A cable harness hangs out of the lower end of a vertical tube that turns ±170° in a robot's base. From there it lies in loose turns round the tube. Please design the piece that holds the inner end of those turns and carries it round with the tube.

Datum is the lower face of a clamp collar on the tube, on the tube's axis. The collar is 44 across and has two M3 threads in that face on a 34 circle. An edge bush, 24 across, stands out of the tube's end through the datum face to 4 below it. The harness is 13.8 thick. Its middle must be held 31 from the axis and 39 below the datum, running round the axis, with a cable tie that cannot slip off. A fixed plate lies 49.5 below the datum. Allow for a 20 N pull in any direction. 1,500 a year, dry indoor air.

This is a foot on the collar with one finger hanging down, so a single bent sheet does it: 2.28 mm DC01, laser cut, one bend, zinc plated.

The foot has a 25 hole that clears the bush, and two 3.4 holes for the screws. It is 44 wide at the screws and narrows to 12 at the finger. The finger's outer face is 24 from the axis. The harness's inner side is at 31 − 6.9 = 24.1, so it lies flat against the finger. On both sides it curves on round the axis and bears on the finger's two long outer edges. Left square from the laser, they would chafe the harness as the tube turns, so they are rounded to 0.5 before plating.

The tie goes through two closed slots, 6 by 2.5, set 4.5 above and below the harness's middle. Steel all round them keeps the tie from sliding off. The finger ends at 47.5, which leaves 2 to the fixed plate.

A 20 N pull across the sheet bends the finger's root by about 20 × 37 = 740 N mm. On a 12 by 2.28 section with two rounded edges that is 72 MPa, well under the steel's yield.

The model, in CadQuery:

```python
"""J1 loop bracket, for the harness at the joint that turns the tube.

Drawn upside down: z = 0 is the collar's lower face, and z counts downward from it.
"""

import cadquery as cq

SHEET = 2.28
THICK_SHEET = 3.04
CLEARANCE = {2.5: 2.9, 3: 3.4, 4: 4.5, 5: 5.5, 6: 6.6, 8: 9}
FAR = 600

TIE_SLOT = (6, 2.5)
LOOP_FINGER, LOOP_FINGER_WIDTH, LOOP_BRIDGE, LOOP_HEAD = 24, 12, 9, 8.5  # the harness is tied to the finger
FINGER_TIE = (31, 0, 39)
LOOP_ROUND = 0.5  # on the finger's long outer edges, where the harness bears
COLLAR = 44
COLLAR_SCREWS = ((0, 34 / 2), (0, -34 / 2))


def both_sides(*stations):
    """The anticlockwise corners of a strip whose stations are (place, width)."""
    return tuple((x, side * width / 2) for side in (-1, 1) for x, width in stations[::-side])


J1_LOOP_PLAN = both_sides((-18, 20), (-6, COLLAR), (6, COLLAR), (18, 20), (18, LOOP_FINGER_WIDTH), (30, LOOP_FINGER_WIDTH))


def angle_section(corner, along_x, along_z, t):
    """A bent angle in the xz plane, from its outer corner, with an inner radius of one thickness."""
    x, z = corner
    return (
        cq.Workplane("XZ")
        .polyline([(x, z), (x + along_x, z), (x + along_x, z + t), (x - t, z + t), (x - t, z + along_z), (x, z + along_z)])
        .close()
        .extrude(COLLAR, both=True)
        .edges(cq.selectors.NearestToPointSelector((x, 0, z)))
        .fillet(2 * t)
        .edges(cq.selectors.NearestToPointSelector((x - t, 0, z + t)))
        .fillet(t)
    )


plan = cq.Workplane("XY").polyline(J1_LOOP_PLAN).close().extrude(FAR, both=True)
bore = cq.Workplane("XY").circle(25 / 2).extrude(THICK_SHEET)
screw_holes = cq.Workplane("XY").pushPoints(COLLAR_SCREWS).circle(CLEARANCE[3] / 2).extrude(THICK_SHEET)
tie_slots = (
    cq.Workplane("YZ", origin=(LOOP_FINGER - SHEET, 0, FINGER_TIE[2]))
    .rarray(1, LOOP_BRIDGE, 1, 2)
    .slot2D(*TIE_SLOT)
    .extrude(THICK_SHEET)
)

bracket = (
    angle_section((LOOP_FINGER, 0), -COLLAR, FINGER_TIE[2] + LOOP_HEAD, SHEET)
    .intersect(plan)
    .cut(bore)
    .cut(screw_holes)
    .cut(tie_slots)
)
bracket = bracket.edges("|Z").edges(">X").fillet(LOOP_ROUND)

result = bracket
```
